- Large gear segment that tilts the beam of a welding positioner from 0 to 135 degrees.
- Datum: the tilt axis; angles are measured from the rear, upward positive, with the beam flat.
- It sits on a 109.94 mm hub, against a flat end plate that reaches from 125 mm in front to 175 mm behind the axis, and from 62 mm above to 152 mm below.
- Pinion: module 6, 13 teeth, shifted +0.4, 46 mm wide, at 339 mm and 320 degrees. The beam turns toward larger angles.
- Torque: 5,500 N m.
- A fixed 40 mm square block at 262 mm radius and 314 degrees must stop it 1.2 degrees past either end.
- Two limit switches have 12 mm rollers at 176 mm radius, at 351 degrees for flat and 301 for tilted, and trip when the roller is pushed 2 mm outward. They need round 36 mm triggers at 155 mm radius, for flat and for 70, 90, 105, 120 or 135 degrees.
- Open to dust. 60 a year.

The centre distance fixes 100 teeth of module 6, a 300 mm pitch radius, shifted −0.4 to match the pinion. Only 44 teeth are cut. They span 158 degrees: the 135 of travel, with 9 and 14 degrees to spare at the ends.

Tooth force is 5,500 / 0.3 = 18.3 kN. On a 38.1 mm face, with a form factor near 0.4, bending is about 200 MPa. That calls for 42CrMo4. The outline is plasma-cut and the teeth hobbed about the 110 mm bore.

Six M16 screws clamp it to the end plate. Two 16 mm dowels could take the torque alone: 5,500 / (0.092 + 0.134) = 24 kN each, or 121 MPa. Two 20 mm pin holes at 262 mm radius serve the end stops. Six M10 threads at 155 mm take the triggers, so an end position is changed by moving one screw.

The model, in build123d:

```python
"""Sector."""

import math
from collections import namedtuple
from build123d import *

Gear = namedtuple("Gear", "module teeth shift backlash")


def polar(radius, angle):
    return radius * math.cos(math.radians(angle)), radius * math.sin(math.radians(angle))


def pitch_radius(gear):
    return gear.module * gear.teeth / 2


def tip_radius(gear):
    return pitch_radius(gear) + gear.module * (1 + gear.shift)


PITCH = {4: 0.7, 5: 0.8, 6: 1, 8: 1.25, 10: 1.5, 12: 1.75, 16: 2, 20: 2.5}
CLEAR = {4: 4.5, 5: 5.5, 6: 6.6, 8: 9, 10: 11, 12: 13.5, 16: 17.5, 20: 22}
DOWEL_SEAT = 15.97
EDGE_BREAK = 0.4  # at 45 degrees, on the cut edges that a hand meets
HUB_D = 110
FLANK = 20
HOB_CORNER = 0.2  # its radius, in modules
SECTOR = Gear(6, 100, -0.4, 0.25)
BEAM_REAR = 165
BEAM_LIP = 10
SECTOR_T, SECTOR_FROM, SECTOR_TEETH, SECTOR_RIM = 38.1, 172.8, 44, 16
SECTOR_TOP_H, SECTOR_TOP_FRONT = 95, -262
SECTOR_BACK = Plane((0, 0, 0), x_dir=(1, 0, 0), z_dir=(0, 0, -1))
SECTOR_SCREWS = [(-80, 30), (-72, -95), (0, -108), (80, -105), (130, -75), (120, 30)]
SECTOR_DOWELS = [(-85, -35), (132, -20)]
THREAD_DEEP = 16
TILT_RANGE, TILT_LIMIT = 135, 90  # the bare machine's range, and where the second trigger ends it when wide discs are bolted on its table
TILT_LIMITS = (70, TILT_LIMIT, 105, 120, TILT_RANGE)  # that trigger's holes; with such discs, 70 serves the machine's lowest height setting and 120 its highest
TRIGGER_D = 36
TRIGGER_R = 155
SWITCH_ANGLES = (351, 301)
ROLLER_D = 12
PLUNGER_TRIP = 2
TRIGGER_LIFT = 3
ROLLER_R = TRIGGER_R + (TRIGGER_D + ROLLER_D) / 2 - TRIGGER_LIFT
TRIP_ANGLE = math.degrees(math.acos((TRIGGER_R**2 + (ROLLER_R + PLUNGER_TRIP)**2 - (TRIGGER_D + ROLLER_D)**2 / 4) / (2 * TRIGGER_R * (ROLLER_R + PLUNGER_TRIP))))
TRIGGER_ANGLES = {0: SWITCH_ANGLES[0] + TRIP_ANGLE, **{limit: SWITCH_ANGLES[1] - TRIP_ANGLE - limit for limit in TILT_LIMITS}}
TRIGGER_SCREWS = [polar(TRIGGER_R, -angle) for angle in TRIGGER_ANGLES.values()]  # as seen on the sector's back
STOP_BLOCK = 40
STOP_R = 262
STOP_ANGLE = 314
OVERRUN = 1.2
STOP_PIN_D = 20
STOP_PIN_SEAT = 19.97
STOP_ASIDE = math.degrees(math.asin((STOP_BLOCK + STOP_PIN_D) / 2 / STOP_R)) + OVERRUN
STOP_PINS = [polar(STOP_R, STOP_ANGLE + STOP_ASIDE), polar(STOP_R, STOP_ANGLE - STOP_ASIDE - TILT_RANGE)]
DOWN = (Align.CENTER, Align.CENTER, Align.MAX)


def tooth_flank(gear):
    """From root to tip, as (radius, degrees off the tooth's middle): the fillet that the hob's corner leaves, then the involute."""
    pressure = math.radians(FLANK)
    pitch, root, corner = pitch_radius(gear), tip_radius(gear) - 2.25 * gear.module, HOB_CORNER * gear.module
    step = math.pi * gear.module
    thick = step / 2 + 2 * gear.shift * gear.module * math.tan(pressure) - gear.backlash
    flat = (step - thick) / 2 - (pitch - root) * math.tan(pressure) - corner * math.tan(math.pi / 4 - pressure / 2)
    sunk, points = pitch - root - corner, []
    for share in (0, 0.12, 0.3, 0.6, 1):
        aside = share * sunk / math.tan(pressure)
        touch = Vector(aside, root + corner) + Vector(aside, -sunk).normalized() * corner
        points.append((touch.length, math.degrees((step / 2 + aside - flat) / pitch - math.atan2(touch.X, touch.Y))))
    low, high = points[-1][0], tip_radius(gear) + 0.5  # a little past the tip circle, which the blank gives
    for radius in (low + (high - low) * share for share in (0.15, 0.4, 0.7, 1)):
        roll = math.acos(pitch * math.cos(pressure) / radius)
        points.append((radius, math.degrees(thick / 2 / pitch + math.tan(pressure) - pressure - math.tan(roll) + roll)))
    return points


def tooth_outline(gear):
    """The first tooth is centred on +x."""
    flank, step = tooth_flank(gear), 360 / gear.teeth
    (root, at_root), (tip, at_tip) = flank[0], flank[-1]
    with BuildSketch() as sketch:
        with BuildLine():
            for mid in (k * step for k in range(gear.teeth)):
                for side in (-1, 1):
                    Spline(*[polar(radius, mid + side * off) for radius, off in flank])
                CenterArc((0, 0), tip, mid - at_tip, 2 * at_tip)
                CenterArc((0, 0), root, mid + at_root, step - 2 * at_root)
        make_face()
    return sketch.sketch


def cut_circles(points, diameter):
    with Locations(*points):
        Circle(diameter / 2, mode=Mode.SUBTRACT)


def cut_holes(points, diameter, depth, face):
    """Holes that go in from the plane face."""
    with Locations(*[Location(face) * Pos(p) for p in points]):
        Cylinder(diameter / 2, depth, align=DOWN, mode=Mode.SUBTRACT)


def outline_edges(plate):
    """The edges round both faces of a plate that lies on z = 0."""
    faces = plate.faces().filter_by(Plane.XY).sort_by(Axis.Z)
    return faces[0].outer_wire().edges() + faces[-1].outer_wire().edges()


def sector_blank(bore=HUB_D):
    """The toothed rim begins and ends in the middle of a gap; the bore centres it on the hub."""
    radius, step = tip_radius(SECTOR), 360 / SECTOR.teeth
    first = SECTOR_FROM - step / 2
    last, rear = first + SECTOR_TEETH * step, BEAM_REAR + BEAM_LIP
    with BuildSketch() as sketch:
        with BuildLine():
            CenterArc((0, 0), radius, first, last - first)
            Polyline(polar(radius, last), polar(radius - SECTOR_RIM, last), (rear, SECTOR_TOP_H), (SECTOR_TOP_FRONT, SECTOR_TOP_H), polar(radius - SECTOR_RIM, first), polar(radius, first))
        make_face()
        cut_circles([(0, 0)], bore)
    return sketch.sketch


def toothed_sector():
    with BuildSketch() as sketch:
        add(sector_blank())
        add(tooth_outline(SECTOR), mode=Mode.INTERSECT)
    return sketch.sketch


with BuildPart() as sector:
    with BuildSketch():
        add(toothed_sector())
        cut_circles(SECTOR_SCREWS, CLEAR[16])
        cut_circles(SECTOR_DOWELS, DOWEL_SEAT)
        cut_circles(STOP_PINS, STOP_PIN_SEAT)
    extrude(amount=SECTOR_T)
    chamfer(outline_edges(sector), EDGE_BREAK)
    cut_holes(TRIGGER_SCREWS, 10, THREAD_DEEP, SECTOR_BACK)
    cut_holes(TRIGGER_SCREWS, 10 - PITCH[10], SECTOR_T, SECTOR_BACK)

result = sector.part
```
